Half-shell of a 63 A breaker pole; a lid closes it at the middle plane. 120,000 a year.

Points are (up from rail centre, forward from rail face), mm. Outline to DIN 43880, 18 pitch, on a 35 mm rail with 1 mm lips. Main pin 3 × 16 at (6, 41.5). Earthed 3 mm axle at (-12, 54.5); the toggle turns ±38° round it. Rivets, 2 mm: (-33, 2.7), (37.7, -2.2), (19.2, 58.2), (-19.2, 45.8).

A 2 mm link leg slides 4.8 mm up, slanting 12° forward, to (6, 51.7). M5 clamps at ±34.5 up take bars 8 × 2.5, rear face 18 forward. The upper strip, 8 × 1.5, runs (39.3, 21.25), (25.5, 21.25), (21.35, 7), (21.35, -1.2) and must not shift. Arc chute 15 × 21.8, centre (-16, 13.7); coil frame from (-22.2, 29) to (-3.2, 42.3). A 2 mm trip bar passes through the side walls and swings round the main pin, from (1.2, 46.1) with the contacts closed to (-0.4, 43.1) when tripped at OFF. An M3 calibration screw, 5.5 forward, is set from above. In the foot a rail clip 14 wide slides 2.6 down.

Arc gas leaves downward. The seam over the earthed rail needs 5.5 mm.

An arc burns inside, so the shell is flame-retardant PA6. It is injection moulded and parted in the pole's middle plane: ribs, seats and half-openings then all draw in one direction with 0.6° of draft.

The 18 mm pitch gives this half 9 mm. A 1.3 mm side wall leaves 7.7 mm of room; the edges are 1.5 mm thick.

A plain butt seam would put only the 1.5 mm wall between live parts and the rail. A lip of half the wall's thickness, 4.2 mm high, laps into the lid instead. The way through is then about 0.75 + 4.2 + 0.75 = 5.7 mm. Spigots round the rivets stand 0.7 mm higher than the lip, so they find the lid first.

The link's leg runs in a 2.4 mm track with 1.6 mm walls. A 5.2 mm sleeve covers the earthed axle, and the toggle turns on it. Tapered slots grip the upper strip at knee and toe. The gas vent opens in the lower end wall.

The part in CadQuery (millimetres):

```python
"""Pole case. Its spigots stand higher than its lip, so they find the lid first. The walls of the link's track also back the carrier."""

import cadquery as cq
from math import atan2, copysign, cos, degrees, dist, hypot, radians, sin, sqrt, tan

DRAFT = 0.6
THROUGH = 100  # length of a cut that runs out at its far end
PLAY = 0.1  # of a hole round its pin, and of a guide
RUN = 0.2  # of a moulded hole that turns on its pin
LEAD_IN = 0.4  # chamfer on shafts and bores
FIBRE_T = 0.8  # sheet for arc chutes and insulation
TIGHT = 0.04  # squeeze of the tapered seats on the upper strip's edge
PITCH = 18
DRIVER_HOLE = 6.5
MOUTH_W = 8.6
BAR_W, BAR_T, BAR_D = 8, 2.5, 25.5  # tongues in all clamps; BAR_D is their rear face, from the base plate, on which the rail stands RAIL_H high
RAIL_H = 7.5
BREAKER_W = 3 * PITCH
POLE_END, POLE_SHOULDER, POLE_NOSE, POLE_FRONT, POLE_FOOT, POLE_RECESS = 41, 44, 22.5, 61.5, -5.5, 17.7
POLE_HALF, POLE_ROOM, POLE_WALL = PITCH / 2, 7.7, 1.5
POLE_CLAMP, POLE_BAR = 34.5, BAR_D - RAIL_H
STRIP_T = 1.5
STRIP_Y = POLE_BAR + BAR_T + STRIP_T / 2
CLAMP_WALL = (28.3, 29.5)  # between each clamp and the mechanism
RIVETS, RIVET_D, RIVET_SEAT, RIVET_GRIP = [(-33, 2.7), (37.7, -2.2), (19.2, 58.2), (-19.2, 45.8)], 2, 3.8, 51
RIVET_HOLE = RIVET_D + PLAY
LAP, LAP_FROM, LAP_TO = POLE_WALL / 2, -29, -3.7
LAP_H = 5
LAP_SPIGOT = 3.8
HOOK_WALL, FOOT_FLOOR, CLIP_FLOOR = 19.6, -4, -4.3  # inner faces of the foot
POLE_RIBS = [  # from, to, rear, front, distance of the top from the pole's middle plane
    (-40, -19, 0, 1.5, 0), (-33.2, -32, -2.9, 0.5, 0),  # roof and spring seat of the rail clip
    (-CLAMP_WALL[1], -CLAMP_WALL[0], 8.8, 43, 0), (-40, -29, 8.8, 10, 0), (-40, -29, 37, 38.2, 0),  # lower clamp
    (*CLAMP_WALL, 8.8, 43, 0), (29, 40, 8.8, 10, 0), (29, 40, 37, 38.2, 0),  # upper clamp
    (23.7, 24.9, -4.5, 8.4, 0), (27.5, 29, -4.5, 9.5, 0), (24, 28, 1.4, 2.6, 0),  # calibration nut
    (-23.8, -21.7, 2.6, 3.6, 2.5),  # holds the arc runner's tail down
    (-24.8, -23.6, 1, 20, 5), (-8.4, -7.2, 1, 21, 5), (-20, -12, 1, 2.7, 5), (-14.8, -11, 24.7, 25.7, 5),  # arc chute
    (-23.5, -22.3, 30, 43, 4.6), (-3.1, -2, 29.5, 38, 4.8), (-21.5, -6, 42.4, 43.6, 3),  # coil frame
    (-2.4, -0.1, 19, 24, 2), (11.5, 15, 12.9, 14.4, 2),  # anvil in the fixed contact, rest of the arc runner
    (-2.5, 0.5, 31.7, 32.9, 4.8), (-2.5, 0.5, 36.1, 37.3, 4.8), (8.8, 10.1, 33, 36, 4.8),  # seat of the opening spring, stop of the open carrier
    (8.6, 14.5, 50.2, 51.8, 4.55)]  # keeps the latch on its pin, and the carrier from tilting
AXLE = (-12, 54.5)
AXLE_D = 3
MAIN_PIN = (6, 41.5)
MAIN_PIN_D = 3
MAIN_PIN_L = 16
THROW = 38
LEVER_W = 4
TOGGLE_W = 9
TOGGLE_WEB = 2
AXLE_SLEEVE = 5.2  # case and lid sheathe the earthed axle inside the toggle's hub: 9 through air from the link
CRANK_R, CRANK_ON = 5.5, -23  # 14 degrees past dead centre when closed; at OFF the link stands 0.7 off the tooth, so the latch resets
LINK_END = (0, 10.2)
TRACK_W = 2.4
TRACK_SLOPE = 12  # of the link's straight track: the pressure angle is 51 degrees at OFF, and less from there on
LAYER = (2.3, 4.4)  # trip lever on one side of the contact, carrier on the other
HUB_R, HUB_SPAN = 3.2, (1.4, 6.4)
OPENING = 17.5
WIPE = 5
TRIP = 7
SWING, OVERSWING = OPENING + WIPE, 1.5  # of the carrier, and beyond that as the toggle passes dead centre
TRIP_BAR = (-4.8, 4.6)
TRIP_BAR_D = 2
SHIELD_Z, SHIELD_PEGS, SHIELD_PEG_D, SHIELD_POST_D = BAR_W / 2 + 0.05, [(-0.5, 10), (8.5, 20.5)], 1.8, 3.2
BIMETAL_X = 19.6
BIMETAL_T = 1
BIMETAL_FOOT = 7
STRIP_X = BIMETAL_X + BIMETAL_T + STRIP_T / 2
STRIP_LEG = [(25.5, STRIP_Y), (STRIP_X, BIMETAL_FOOT), (STRIP_X, -1.2)]  # knee, ankle and toe of the upper strip, which carries the bimetal
KNEE_SEAT, TOE_SEAT = (22, 17.8, 23.5), (-1, 0.8)  # the shell grips it at both, without play: from, rear and front; rear and front
ADJUST_Y = 5.5
CLIP_W = 14
CLIP_Y = (-4.2, -3)
HOOK_X, HOOK_Y, HOOK_HEEL = 15.5, (-2.4, -1.2), 18.5  # both hooks of the DIN foot
SIDES = (-1, 1)


def polar(r, angle, centre=(0, 0)):
    return (centre[0] + r * cos(radians(angle)), centre[1] + r * sin(radians(angle)))


def turned(point, angle, centre=(0, 0)):
    """A point given about the centre, turned about it."""
    return polar(hypot(*point), degrees(atan2(point[1], point[0])) + angle, centre)


def link_stroke():
    """How far the end of the link runs back along its track when the toggle goes to OFF."""
    along, off = turned((CRANK_OFF[0] - END_CLOSED[0], CRANK_OFF[1] - END_CLOSED[1]), -TRACK_SLOPE)
    return -along - sqrt(LINK_L**2 - off**2)


CRANK_CLOSED, CRANK_OFF = (polar(CRANK_R, CRANK_ON + a, AXLE) for a in (0, 2 * THROW))
END_CLOSED = turned(LINK_END, 0, MAIN_PIN)
LINK_L = dist(CRANK_CLOSED, END_CLOSED)
LINK_STROKE = link_stroke()


def level(z):
    return cq.Workplane("XY", origin=(0, 0, z))


def lean(height, draft=DRAFT):
    return height * tan(radians(draft))


def outline(points, z, inset=0):
    """A closed outline through (x, y) or (x, y, corner radius), drawn in by the inset."""
    spots = [cq.Vector(p[0], p[1], z) for p in points]
    if sum(a.cross(b).z for a, b in zip(spots, spots[1:] + spots[:1])) < 0:
        return outline(points[::-1], z, inset)
    corners = []
    for k, spot in enumerate(spots):
        radius = points[k][2] if len(points[k]) > 2 else 0
        before = (spot - spots[k - 1]).normalized()
        after = (spots[(k + 1) % len(spots)] - spot).normalized()
        spot = spot + cq.Vector(0, 0, 1).cross(before + after) * (inset / (1 + before.dot(after)))
        if radius:
            radius -= copysign(inset, before.cross(after).z)
            back = before * -1
            half = back.getAngle(after) / 2
            crown = spot + (back + after).normalized() * (radius / sin(half) - radius)
            corners.append((spot + back * (radius / tan(half)), crown, spot + after * (radius / tan(half))))
        else:
            corners.append((spot,))
    edges = []
    for last, corner in zip(corners[-1:] + corners, corners):
        edges.append(cq.Edge.makeLine(last[-1], corner[0]))
        if len(corner) > 1:
            edges.append(cq.Edge.makeThreePointArc(*corner))
    return cq.Wire.assembleEdges(edges)


def rect(x0, x1, y0, y1):
    return [(x0, y0), (x1, y0), (x1, y1), (x0, y1)]


def strip(path, t, r):
    """The edge view of a strip t thick, bent along the centre line with inside radius r."""
    spots = [cq.Vector(p[0], p[1], 0) for p in path]
    ways = [(b - a).normalized() for a, b in zip(spots, spots[1:])]
    faces = {1: [], -1: []}
    for spot, before, after in zip(spots, ways[:1] + ways, ways + ways[-1:]):
        mitre = cq.Vector(0, 0, 1).cross(before + after) * (1 / (1 + before.dot(after)))
        bend = before.cross(after).z
        for side, points in faces.items():
            point = spot + mitre * (side * t / 2)
            points.append((point.x, point.y, 0 if abs(bend) < 1e-9 else r if bend * side > 0 else r + t))
    return faces[-1] + faces[1][::-1]


def drafted(points, z, height, draft=DRAFT):
    """A moulded feature: the outline is extruded from z and narrows by the draft as it goes."""
    ends = [outline(points, z), outline(points, z + height, lean(abs(height), draft))]
    return cq.Workplane(obj=cq.Solid.makeLoft(ends, True))


def drafted_discs(d, spots, z, height):
    cone = cq.Solid.makeCone(d / 2, d / 2 - lean(abs(height)), abs(height),
                             cq.Vector(0, 0, 0), cq.Vector(0, 0, copysign(1, height)))
    return cq.Workplane("XY").newObject([cone.moved(cq.Location(cq.Vector(x, y, z))) for x, y in spots])


def drafted_slot(length, width, spot, z, height, turn):
    """Two equal halves, joined at the middle of the slot."""
    reach = (length - width) / 2
    ends = [
        level(h).moveTo(0, -r).lineTo(reach, -r).threePointArc((reach + r, 0), (reach, r)).lineTo(0, r).close().val()
        for h, r in ((z, width / 2), (z + height, width / 2 - lean(abs(height))))
    ]
    half = cq.Workplane(obj=cq.Solid.makeLoft(ends, True))
    slot = half.union(half.rotate((0, 0, 0), (0, 0, 1), 180))
    return slot.rotate((0, 0, 0), (0, 0, 1), turn).translate((spot[0], spot[1], 0))


def pole_shape():
    return drafted([(-POLE_END, POLE_FOOT), (-POLE_RECESS, POLE_FOOT), (-POLE_RECESS, 0), (POLE_RECESS, 0),
                    (POLE_RECESS, HOOK_Y[1]), (HOOK_X, HOOK_Y[1]), (HOOK_X, HOOK_Y[0]), (HOOK_HEEL, POLE_FOOT),  # fixed hook of the DIN foot
                    (POLE_END, POLE_FOOT), (POLE_END, POLE_SHOULDER, 1), (POLE_NOSE, POLE_SHOULDER), (POLE_NOSE, POLE_FRONT, 1),
                    (-POLE_NOSE, POLE_FRONT, 1), (-POLE_NOSE, POLE_SHOULDER), (-POLE_END, POLE_SHOULDER, 1)], 0, -POLE_HALF)


def strip_seat(path, top, bottom):
    """A slot with a lead-in, whose draft closes on the upper strip's edge."""
    grow = lean(top + BAR_W / 2) - TIGHT / 2
    slot = drafted(strip(path, STRIP_T + 2 * grow, STRIP_T - grow), top, bottom - top)
    return slot.union(drafted(strip(path, STRIP_T + LEAD_IN, STRIP_T - LEAD_IN / 2), top, -2 * LEAD_IN, 15))


def trip_bar_slot(width):
    """The way of the trip bar round the main pin."""
    r, start = hypot(*TRIP_BAR), degrees(atan2(TRIP_BAR[1], TRIP_BAR[0]))
    first, middle, last = (start + a for a in (-OVERSWING, SWING / 2, SWING + TRIP))
    inner, outer = r - width / 2, r + width / 2
    return (
        level(-POLE_HALF)
        .moveTo(*polar(outer, first, MAIN_PIN))
        .threePointArc(polar(outer, middle, MAIN_PIN), polar(outer, last, MAIN_PIN))
        .threePointArc(polar(width / 2, last + 90, polar(r, last, MAIN_PIN)), polar(inner, last, MAIN_PIN))
        .threePointArc(polar(inner, middle, MAIN_PIN), polar(inner, first, MAIN_PIN))
        .threePointArc(polar(width / 2, first - 90, polar(r, first, MAIN_PIN)), polar(outer, first, MAIN_PIN))
        .close()
        .extrude(POLE_HALF - POLE_ROOM)
    )


def pole_half():
    """Half of a pole's shell; case and lid meet in the pole's middle plane."""
    rivet_boss, bar_slot_w, (knee_x, knee_rear, knee_front), wall = 6, TRIP_BAR_D + 0.8, KNEE_SEAT, sum(CLAMP_WALL) / 2
    mouth_y, vent_y, vent_half, driver_reach = (11, POLE_BAR + BAR_T + 1.2), (2.5, 8), 6, 10
    strip_way, strip_way_at, adjust_hole, adjust_from = (2.4, STRIP_T + 0.5), (-wall, STRIP_Y + 0.2), 3.3, 23
    flank_span, clip_play = (6, 12), 0.15
    end, nose, shoulder, front = (size - POLE_WALL for size in (POLE_END, POLE_NOSE, POLE_SHOULDER, POLE_FRONT))
    floor, outside, clip_wall = -POLE_ROOM, -POLE_HALF, -POLE_RECESS - POLE_WALL
    end_wall = {s: (s * (end - 0.3), s * (POLE_END + 1)) for s in SIDES}
    flanks = [turned((s * LEVER_W / 2, r), -s * THROW, AXLE) for s in SIDES for r in flank_span[::s]]

    part = pole_shape().cut(
        drafted([(-end, CLIP_FLOOR), (clip_wall, CLIP_FLOOR), (clip_wall, POLE_WALL), (HOOK_WALL, POLE_WALL), (HOOK_WALL, FOOT_FLOOR), (end, FOOT_FLOOR),
                 (end, shoulder), (nose, shoulder), (nose, front), (-nose, front), (-nose, shoulder), (-end, shoulder)], 0, -POLE_ROOM))
    for *sides, top in POLE_RIBS:
        part = part.union(drafted(rect(*sides), floor, POLE_ROOM - top))
    part = part.union(drafted_discs(SHIELD_POST_D, SHIELD_PEGS, floor, POLE_ROOM - SHIELD_Z - FIBRE_T))
    part = part.union(level(floor).pushPoints(SHIELD_PEGS).circle(SHIELD_PEG_D / 2).extrude(POLE_ROOM - SHIELD_Z))
    # seat of the upper strip's knee, which keeps the clamp's forces from the bimetal
    part = part.union(drafted([(knee_x, knee_rear), (wall, knee_rear), (wall, knee_front), (knee_x + 1, knee_front, 3)], floor, POLE_ROOM))
    part = part.cut(strip_seat([(CLAMP_WALL[0] - PLAY, STRIP_Y), *STRIP_LEG[:2]], 0, -POLE_ROOM))
    part = part.cut(strip_seat([(POLE_CLAMP, STRIP_Y), (CLAMP_WALL[0] - 1, STRIP_Y)], 0, -(BAR_W + PLAY) / 2))
    # rivets, the sleeve that the toggle turns on, main pin and trip bar
    part = part.union(drafted_discs(rivet_boss, RIVETS, floor, POLE_ROOM))
    part = part.cut(level(outside).pushPoints(RIVETS).circle(RIVET_SEAT / 2).extrude((BREAKER_W - RIVET_GRIP) / 2))
    part = part.union(drafted_discs(AXLE_SLEEVE, [AXLE], floor, POLE_ROOM - TOGGLE_WEB / 2 - RUN))
    part = part.cut(level(0).pushPoints([AXLE]).circle((AXLE_D + RUN) / 2).extrude(-POLE_HALF))
    part = part.union(level(floor).pushPoints([MAIN_PIN]).circle(HUB_R).extrude(POLE_ROOM - HUB_SPAN[1] - PLAY))
    part = part.cut(level(0).pushPoints([MAIN_PIN]).circle(MAIN_PIN_D / 2).extrude(-(MAIN_PIN_L + PLAY) / 2))
    part = part.cut(trip_bar_slot(bar_slot_w))
    # the toggle's opening, whose flanks stop it
    part = part.cut(drafted(flanks, 0, -TOGGLE_W / 2 - 2 * PLAY))
    # clamps: way for the lower strip, mouths, ways for the screwdriver
    (way_x, way_y), (way_w, way_h) = strip_way_at, strip_way
    part = part.cut(drafted(rect(way_x - way_w / 2, way_x + way_w / 2, way_y - way_h / 2, way_y + way_h / 2), 0, -(BAR_W + PLAY) / 2))
    for s in SIDES:
        part = part.cut(drafted(rect(*end_wall[s], *mouth_y), 0, -MOUTH_W / 2))
        part = part.cut(cq.Workplane("XZ", origin=(s * POLE_CLAMP, POLE_SHOULDER + 1, 0)).circle(DRIVER_HOLE / 2).extrude(driver_reach))
    # gas vent, way to the calibration screw, and the guides of the rail clip's hook and tail
    part = part.cut(drafted(rect(*end_wall[-1], *vent_y), 0, -vent_half))
    part = part.cut(cq.Workplane("YZ", origin=(adjust_from, ADJUST_Y, 0)).circle(adjust_hole / 2).extrude(THROUGH))
    part = part.cut(drafted(rect(clip_wall - 0.5, 1 - POLE_RECESS, CLIP_FLOOR, HOOK_Y[1] + clip_play), 0, -CLIP_W / 2 - clip_play))
    part = part.cut(drafted(rect(*end_wall[-1], CLIP_FLOOR, CLIP_Y[1] + clip_play), 0, -CLIP_W / 2 - clip_play))
    return part


def lap_joint():
    """The lip along the foot's inner face."""
    rear, near = POLE_WALL - LAP, HOOK_WALL - LAP
    return [(LAP_FROM, rear), (near, rear), (near, LAP_TO), (HOOK_WALL, LAP_TO), (HOOK_WALL, POLE_WALL), (LAP_FROM, POLE_WALL)]


track_wall, track_h, spare, toe_end = 1.6, POLE_ROOM - LAYER[1] - 0.15, 0.5, 23.4
floor, track, run, lip = -POLE_ROOM, polar(-LINK_STROKE / 2, TRACK_SLOPE, END_CLOSED), LINK_STROKE + 2 * spare + TRACK_W, LAP_H - 2 * LEAD_IN

part = pole_half()
part = part.union(drafted_slot(run + 2 * track_wall, TRACK_W + 2 * track_wall, track, floor, track_h, TRACK_SLOPE))
part = part.cut(drafted_slot(run, TRACK_W, track, floor + track_h, -track_h, TRACK_SLOPE))
part = part.union(drafted(lap_joint(), 0, lip))
# seat of the upper strip's toe, about which the calibration screw tilts the bimetal
part = part.union(drafted(rect(HOOK_WALL - LAP / 2, toe_end + 1, *TOE_SEAT), floor, POLE_ROOM))
part = part.union(drafted(rect(HOOK_WALL - LAP / 2, toe_end, *TOE_SEAT), floor, POLE_ROOM + lip))
part = part.cut(strip_seat([STRIP_LEG[1], (STRIP_X, LAP_TO)], lip, -(BAR_W + PLAY) / 2))
part = part.union(drafted_discs(LAP_SPIGOT, RIVETS, 0, LAP_H - PLAY))
part = part.cut(drafted_discs(RIVET_HOLE + 2 * lean(LAP_H + POLE_ROOM), RIVETS, LAP_H, -LAP_H - POLE_HALF))

result = part
```
